- Passes a spring's push to the moving handle of a wrench, so that the tool opens by itself.
- Datum: centre of the spring's end with the tool open; +y points away from the spring, and the plunger moves 14.5 mm toward −y.
- Spring: 3.8 mm outside diameter, 10 N open and 35 N closed.
- Guide channel: 4.1 × 4.1 mm. Its left wall ends at y = 22.5, its right wall at about y = 39.
- The moving handle is 3.9 mm thick and turns 25° anticlockwise about (24.5, 83). Its pushing edge, when open, runs from (−32.6, 56.9) to (−2.5, 51.9), where its corner is rounded.
- Steel rubs on it at every squeeze; oil and grit get in.
- Needed: 50,000 a year.

The pushing edge stops 2.5 mm short of the spring's axis when the tool is open, so a straight rod would miss it. I give the stem a head that reaches to the left, with a nose of 1 mm radius centred about 6 mm off the axis. The edge slides over that nose through the whole swing.

The offset tilts the plunger with 35 N × 6 mm = 210 N mm. A long stem takes this in the channel, with at least 22 mm guided on both sides. The stem is 3.8 mm square, the width of the spring, which leaves 0.3 mm of play. At full travel the head's underside stops about 0.7 mm above the channel's left wall.

It is flat and 3.8 mm thick throughout, which suits moulding from metal powder. 420 stainless, hardened, stands up to the rubbing and the damp.

CAD program (CadQuery, mm):

```python
"""Plunger, drawn as with the tool open.

The origin is the axis about which the moving handle turns; the brief's datum, the spring's end, is at (channel_x, stem_end).
"""

import cadquery as cq

return_spring_d = 3.8
channel_x = -24.5
stem_end = -83
plunger_t = return_spring_d
plunger_corners = [(channel_x - plunger_t / 2, stem_end, 0.4), (channel_x + plunger_t / 2, stem_end, 0.4),
                   (channel_x + plunger_t / 2, -34, 2), (-32.2, -29.7, 1), (-29.2, -38, 0.5), (-33.2, -45.5, 2.8),
                   (channel_x - plunger_t / 2, -45.3, 0.5)]


def rounded(corners):
    points = [corner[:2] for corner in corners]
    outline = cq.Sketch().polygon(points + points[:1])
    for x, y, radius in corners:
        if radius:
            outline.reset().vertices(cq.selectors.NearestToPointSelector((x, y, 0))).fillet(radius)
    return outline.reset()


plunger = (
    cq.Workplane("XY")
    .workplane(offset=-plunger_t / 2)
    .placeSketch(rounded(plunger_corners))
    .extrude(plunger_t)
)

result = plunger
```
